A bevel pinion overhangs the 4 mm output shaft of a robot's leg motor, and the shaft needs support right behind it. Going from the gearhead's face towards the pinion, the aluminium housing has an 8 mm recess 2 mm deep, of which the gearhead's pilot fills 1.5, then a 5.5 mm hole as far as 4.2 mm; the pinion's hub begins at 4.5. The teeth load the shaft with up to 148 N, 9.2 mm from the face, at no more than 113 rpm and with a little grease. The gearhead has two ball bearings of its own, so this third support mustn't force the shaft out of line. Twenty are needed a year.

There is no room for a ball bearing in a 5.5 mm hole round a 4 mm shaft, and at 113 rpm a plain bush is enough. I turn it from phosphor bronze, which bears load on a thin film of grease. The lead-in leaves 2.2 mm of the bore to bear, so the teeth's force alone makes 148 / (4 x 2.2) = 17 MPa, and the overhang adds to that.

- The bore is 4.03 mm, so the shaft runs free with little play.
- The outside is 5.48 mm, which leaves 0.02 mm for retaining compound. The bush is bonded with the motor screwed on, so the shaft itself lines it up.
- A flange 7 mm across and 0.3 thick sits in the 0.5 mm left in the recess, and stops the bush from creeping towards the pinion.
- The sleeve is 2.2 mm long and ends flush with the housing, 0.3 mm short of the pinion.
- A lead-in at the flange lets the shaft find the bore.

The part in CadQuery (millimetres):

```python
"""Leg motor bush. It carries the knee's or ankle's motor shaft right behind the pinion; it is bonded with the motor in place, so that it lines up.
z = 0 is the floor of the housing's recess, 2 mm from the gearhead's face, and z runs towards the pinion. The fork is the housing;
FORK_FACE, FORK_RIB_Z and PINION_BACK count the other way, from the apex of the pinion's cone."""

import cadquery as cq

LEAD = 0.3                       # lead-in of seats and shaft ends
SLIP = 0.02
BOSS_T = 0.3                     # thickness of the flange
BUSH_FLANGE_D = 7
MOTOR_BUSH_D = 5.5
MOTOR_BUSH_BORE = 4.03
PINION_BACK = 10.5
FORK_FACE = 15
FORK_T = 2
FORK_RIB_Z = PINION_BACK + 0.3


def flanged_bush(d, bore, length):
    """Its flange lies under z = 0; the bore has its lead-in at the flange."""
    return (
        cq.Workplane("XY", origin=(0, 0, -BOSS_T))
        .circle(BUSH_FLANGE_D / 2).extrude(BOSS_T)
        .faces(">Z").workplane().circle(d / 2).extrude(length)
        .faces(">Z").edges().chamfer(LEAD)
        .faces("<Z").workplane().hole(bore)
        .faces("<Z").edges(cq.selectors.RadiusNthSelector(0)).chamfer(LEAD)
    )


LEG_BUSH_L = FORK_FACE - FORK_T - FORK_RIB_Z

result = flanged_bush(MOTOR_BUSH_D - SLIP, MOTOR_BUSH_BORE, LEG_BUSH_L)
```
